Two of these, one under each longeron, take the landing of a 6.3 kg drone that comes down under a parachute at 4.8 m/s, hanging 7° nose down. Each must absorb about 36 J. Apart from a wear strip under the nose, other parts touch the ground once the body has sunk 34 mm after first contact, so it has to stop before that.

The pad is glued to a shoe on the belly, 150 mm long and 25 mm wide. Taking the shoe's middle as datum, its face lies 3 mm lower at the front end and 8 mm higher at the rear end, in a smooth curve. The load should reach the longeron over the shoe's whole length. In flight the pad stands in an 18 m/s airstream. It lands on gravel and stubble, and the customer replaces it himself, so it must be cheap. We need 400 a year.

Crushing foam suits a part that is used up: it takes energy at a nearly constant force and costs little. I choose bead foam that yields at 0.45 MPa, cut from 25 mm sheet as one profile, which serves left and right.

The sole slopes 7°, so it meets the ground flat along its length. It is 100 mm long before its corners are rounded, and the contact grows to about 130 mm as the raked front sinks in. The force therefore rises to 130 × 25 × 0.45 = 1.5 kN, about 1.2 kN on average, and 36 J takes 30 mm.

The pad is 53 mm deep at the middle, so 30 mm is 57% of its depth. The top follows the shoe's curve for a full glue face. The front is raked back by 50 mm toward the sole, and both lower corners have a 14 mm radius.

The model, in FreeCAD:

```python
"""Rear pad."""

import math
import FreeCAD as App
import Part
from FreeCAD import Vector

ROOT_Y = 215
TIP_Y = 955
SEAM, BOND = 0.1, 0.15  # half the glue line between two skins; glue line on a skin
LEADING = [(-30, -6), (0, 0), (30, -6), (60, -27), (85, -60), (105, -98), (130, -150), (160, -195), (190, -226), (ROOT_Y, -244),
           (300, -289), (500, -396), (700, -503), (790, -552), (860, -598), (910, -639), (TIP_Y, -684)]  # y, x
TRAILING = [(0, -688), (56, -688), (66, -682), (85, -660), (125, -626), (170, -607), (200, -603), (ROOT_Y, -604)]  # y, x
SWEEP = 18.6  # trailing edge and hinge line
EDGE, WEDGE, WEDGE_L = 0.6, 0.075, 60  # half the trailing edge; slope and length of the straight run ahead of it
CAMBER = {1: 0.206, -1: 0.007}  # fullness of the section above and below
REFLEX = 0.04  # rise of the mean line to the trailing edge; it trims the wing for cruise with the balance point at x = -395
CROWN = {1: [(-688, 0), (-640, 18), (-540, 34), (-440, 47), (-340, 59), (-260, 67), (-190, 70), (10, 70)],  # x, height of the deck
         -1: [(-688, 0), (-640, 16), (-540, 46), (-440, 66), (-340, 74), (-260, 75), (-190, 75), (10, 75)]}  # depth of the keel
CROWN_SPAN = {1: 320, -1: 230}  # where deck and belly would fall to the chord plane
NOSE = {1: (190, 3.4), -1: (290, 1.7)}  # length and bluntness of the nose, above and below
SHOULDER = [(-688, 72), (-540, 110), (-400, 129), (-250, 133), (10, 133)]  # x, half the width of the pod
BLEND, BLEND_OUT = 76, {1: 38, -1: 30}  # run from pod to wing, and its end outside the shoulder
NACELLE_Y, NACELLE_END, NACELLE_R = 162, -689, 32
NACELLE = [(NACELLE_END, NACELLE_R), (-640, NACELLE_R), (-595, 31), (-550, 26.5), (-515, 20), (-490, 12.5), (-476, 5)]  # x, radius
FAIRING_H, FAIRING_W = 7, 14  # fillet between nacelle and wing
LONGERON_Y = 55
CUSHION_X, CUSHION, CUSHION_H, CUSHION_RAKE, SOLE_ANGLE, SHOE_T = -385, (150, 25), 53, 50, 7, 2.5  # rear pads, under the longerons
TAN_SWEEP = math.tan(math.radians(SWEEP))


def spaced(first, last, step):
    count = max(round(abs(last - first) / step), 4)
    return [first + (last - first) * k / count for k in range(count + 1)]


def faired(rows, at):
    """The value at a station, on a smooth curve through rows of (station, value) that never overshoots them."""
    k = min(max(sum(r[0] <= at for r in rows) - 1, 0), len(rows) - 2)
    rates = [(rows[i + 1][1] - rows[i][1]) / (rows[i + 1][0] - rows[i][0]) for i in (max(k - 1, 0), k, min(k + 1, len(rows) - 2))]
    p, q = (2 * a * b / (a + b) if a * b > 0 else 0 for a, b in zip(rates, rates[1:]))
    (x0, a), (x1, b) = rows[k], rows[k + 1]
    h, t = x1 - x0, (at - x0) / (x1 - x0)
    return (1 + 2 * t) * (1 - t) ** 2 * a + t * (1 - t) ** 2 * h * p + t * t * (3 - 2 * t) * b + t * t * (t - 1) * h * q


def ease(t):
    t = min(max(t, 0), 1)
    return t * t * (3 - 2 * t)


def leading(y):
    return faired(LEADING, abs(y))


def trailing(y):
    return faired(TRAILING, abs(y)) if abs(y) < ROOT_Y else TRAILING[-1][1] - (abs(y) - ROOT_Y) * TAN_SWEEP


def aerofoil(s, chord, side):
    """Height of the reflexed section at the fraction s of its chord; side is 1 above and -1 below."""
    nose = min(s * chord / max(chord - WEDGE_L, 0.6 * chord), 1)
    return (EDGE + (WEDGE - side * REFLEX) * chord * (1 - s)) * math.sqrt(nose * (2 - nose)) + CAMBER[side] * chord * math.sqrt(nose) * (1 - nose) ** 2.2


def height(s, y, side):
    """Height of the skin: the wing's section, blended into the pod and raised round the nacelles."""
    y, chord = abs(y), leading(y) - trailing(y)
    if y >= ROOT_Y:
        return aerofoil(s, chord, side)
    x, root_chord = leading(y) - s * chord, leading(ROOT_Y) - trailing(ROOT_Y)
    wing = aerofoil(s, root_chord + (chord - root_chord) * math.exp((y - ROOT_Y) / 150), side)
    length, bluntness = NOSE[side]
    nose = math.sqrt(1 - (1 - min(s * chord / (length - 0.6 * math.hypot(y, 10)), 1)) ** bluntness)
    crown = faired(CROWN[side], x + (trailing(0) - trailing(y)) * s ** 6)
    pod = (EDGE + crown * (1 - (y / CROWN_SPAN[side]) ** 2)) * nose
    body = wing + (pod - wing) * ease((faired(SHOULDER, x) + BLEND_OUT[side] - y) / BLEND)
    radius = faired(NACELLE, x) if x < NACELLE[-1][0] else 0
    return body + FAIRING_H * ease((radius - body) / 20) * ease((radius + FAIRING_W - abs(y - NACELLE_Y)) / 20) * ease((1 - s) * chord / 40)


def surface(x, y, side):
    return height(min(max((leading(y) - x) / (leading(y) - trailing(y)), 0), 1), y, side)


def outward(x, y, side):
    return Vector(surface(x - 0.5, y, side) - surface(x + 0.5, y, side), surface(x, y - 0.5, side) - surface(x, y + 0.5, side), side).normalize()


def skin_z(x, y, side, depth=0):
    """Height at which a layer lies that is depth inside the outer skin."""
    return side * (SEAM + surface(x, y, side)) - depth / outward(x, y, side).z


def cushion_place():
    """On the left shoe's middle: x forward, y square to the belly and into it."""
    normal = outward(CUSHION_X, LONGERON_Y, -1)
    origin = Vector(CUSHION_X, LONGERON_Y, skin_z(CUSHION_X, LONGERON_Y, -1, -SHOE_T - BOND / 2))
    return App.Placement(origin, App.Rotation(Vector(1, 0, 0), Vector(0, -normal.y, -normal.z), Vector(0, normal.z, -normal.y), "XZY"))


place, half, top = cushion_place(), CUSHION[0] / 2, []
for u in spaced(-half, half, 15):
    v = 0
    for _ in range(4):
        x, y, z = place.multVec(Vector(u, v, 0))
        v += skin_z(x, y, -1, -SHOE_T - BOND / 2) - z
    top.append(Vector(u, v, 0))

spline = Part.BSplineCurve()
spline.interpolate(top)
sole = [Vector(u, u * math.tan(math.radians(SOLE_ANGLE)) - CUSHION_H, 0) for u in (half - CUSHION_RAKE, -half)]
outline = Part.makePolygon([top[-1], *sole, top[0]])
sketch = Part.Face(Part.Wire([spline.toShape()] + outline.Edges))

pad = sketch.extrude(Vector(0, 0, CUSHION[1] / 2)).fuse(sketch.extrude(Vector(0, 0, -CUSHION[1] / 2))).removeSplitter()
corners = [e for e in pad.Edges if e.BoundBox.ZLength > 1 and e.CenterOfMass.y < -CUSHION_H / 2]
pad = pad.makeFillet(14, corners)

result = pad
Part.show(result)
```
